- Job: turn two free-swinging blades of a toy drone's rotor.
- Datum: the rotor axis, with z = 0 at the level where the shaft's flats begin. Sizes in mm.
- Shaft: 1.46 across with flats 1.2 apart up to z = 2.15, then a bevel that narrows it to a 1.2 threaded tip from z = 2.3 to z = 4.25. Its nut is 3 across flats and 1 high, has a locking patch and is run down with 10 mN m.
- Blades: eyes 1.4 thick and 5.8 across, with 3.2 holes, centred 5 from the axis on both sides. They must swing freely by about 120° each way.
- A cap closes over the eyes at z = 2.92. It has a 3.75 hole in the middle and countersunk holes for 1.4 screws over the blades' centres.
- The arm's top is 0.3 below the datum.
- Each blade pulls outward with about 10 N at 8,900 rpm. Torque is up to 9.8 mN m.
- Make 800,000 a year.

The blades need posts to swing on, and the shaft needs a keyed socket. One ABS moulding gives both: a plate 1.4 mm thick with rounded ends, two posts and a middle boss.

The posts are 3 mm across, which leaves the eyes 0.2 mm of play, and stand 1.52 mm high, so the cap cannot pinch the 1.4 mm eyes. Even without the cap's support, 10 N at half the height bends a post with only 10 x 0.76 / 2.6 = 3 MPa. Each is cored 1.1 mm for the cap's screw.

The boss is 3.6 mm across. Its bevelled top is 3.2 mm across, which carries the nut's 3 mm flats but not the tips of its corners, and the boss still clears the full round of the eyes by 0.3 mm. It rises 0.25 mm above the cap's underside, so the nut clamps the hub and never the cap. Its socket has flats 1.24 mm apart and is 2.2 mm deep, so the hub stops on the shaft's bevel, 0.09 mm above the datum. Only the edge of its 1.22 mm hole bears there, and the nut would crush it, so the shaft needs a square shoulder at z = 2.3 in place of the bevel. Even that carries the hub on only about 0.36 mm², so the nut needs a torque limit. 10 mN m is too much: less what the patch takes, it presses with up to 10 / (0.2 x 1.2) = 42 N, or 116 MPa, and ABS yields at about 40 MPa. Before the hub is made, the shaft must get its square shoulder and the torque must come down to 2 mN m above the patch's drag, which gives 8 N and 23 MPa; the patch keeps the nut from turning back.

CAD program (CadQuery, mm):

```python
"""Hub. Z is the rotor axis; the brief's z = 0 lies at z = 13.3 here."""

import cadquery as cq

BUSH_BORE = 1.5
SHAFT_D = BUSH_BORE - 0.04
SHAFT_FLATS = 1.2
TIP_D = 1.2
TIP_Z = 15.6
HUB_Z = 13.3
HUB_PLATE = 1.4
EYE_T = 1.4
EYE_PLAY = 0.12
HUB_R = 2.9
HUB_BOSS = 3.6
BLADE_PIVOT = 5
BLADE_POST = 3
CAP_PILOT = 1.1
HUB_GAP = EYE_T + EYE_PLAY

CAP_Z = HUB_Z + HUB_PLATE + HUB_GAP
NUT_Z = CAP_Z + 0.25
BLADE_POSTS = [(BLADE_PIVOT, 0), (-BLADE_PIVOT, 0)]

base = cq.Workplane("XY", origin=(0, 0, HUB_Z))

boss = base.circle(HUB_BOSS / 2).extrude(NUT_Z - HUB_Z).faces(">Z").edges().chamfer(0.2)
posts = (
    base.pushPoints(BLADE_POSTS)
    .circle(BLADE_POST / 2)
    .extrude(CAP_Z - HUB_Z)
    .faces(">Z")
    .edges()
    .chamfer(0.2)
)
socket = (
    base.circle((SHAFT_D + 0.04) / 2)
    .extrude(TIP_Z - 0.1 - HUB_Z)
    .intersect(base.rect(4, SHAFT_FLATS + 0.04).extrude(5))
)

result = (
    base.slot2D(2 * BLADE_PIVOT + 2 * HUB_R, 2 * HUB_R)
    .extrude(HUB_PLATE)
    .union(boss)
    .union(posts)
    .cut(socket)
    .cut(base.circle((TIP_D + 0.02) / 2).extrude(5))
    .cut(base.pushPoints(BLADE_POSTS).circle(CAP_PILOT / 2).extrude(5))
)
```
